Four uprights hold the loaded upper tray of a hospital rack above its shelf. Each stands between two threaded end plugs with 25 mm heads, whose facing seats are 464.5 mm apart and whose spigots are 21.7 mm thick and 15 mm long. Two 10 mm guard rails arrive at right angles to each other, 30.5 mm above the lower seat, and end 8.5 mm from the upright's axis. Hard stops push the tray sideways, for which 200 N is assumed over all four; the rack is wiped with disinfectant, and 800 uprights are needed a year.

The plugs call for a tube, and 304 of 25 × 1.5 mm suits them. Its 22 mm bore leaves the spigots 0.3 mm, and its outside is flush with their heads. Stainless tube welds to plugs and rails and needs no coating.

Each upright takes 50 N sideways. Held at both ends, it bends with 50 N × 232 mm = 11.6 Nm, which is 19 MPa in the full section of 614 mm³, and the tray moves about 0.3 mm. The section is weakest at the rails, and the stress stays under 35 MPa there.

The tube is sawn to 464.5 mm and drilled twice. Each 10.2 mm hole goes through one wall only, so the outer faces of the rack stay closed. The rails sit in the holes while they are welded, which sets their height without a gauge.

CAD program (FreeCAD, mm):

```python
"""Post."""

import FreeCAD as App
import Part
from FreeCAD import Vector

WALL = 3  # formed ABS covers
POST_D = 25
POST_WALL = 1.5
SHELF_Z = 346
SHELF_T = 1.5
RAIL_Z = 381
RAIL_D = 10
TRAY_Z = 814
TRAY_FLOOR = 31
TUBE = 20
CORNER_T = 4
UPPER_FRAME = TRAY_Z + TRAY_FLOOR - WALL - TUBE
POST_FOOT, POST_HEAD = SHELF_Z + SHELF_T, UPPER_FRAME - CORNER_T
INSERT_HEAD = 3

POST_L = POST_HEAD - POST_FOOT - 2 * INSERT_HEAD

post = Part.makeCylinder(POST_D / 2, POST_L)
post = post.cut(Part.makeCylinder(POST_D / 2 - POST_WALL, POST_L))
for way in ((1, 0, 0), (0, 1, 0)):
    centre = Vector(0, 0, RAIL_Z - POST_FOOT - INSERT_HEAD)
    post = post.cut(Part.makeCylinder((RAIL_D + 0.2) / 2, POST_D, centre, Vector(*way)))

result = post.removeSplitter()
Part.show(result)
```
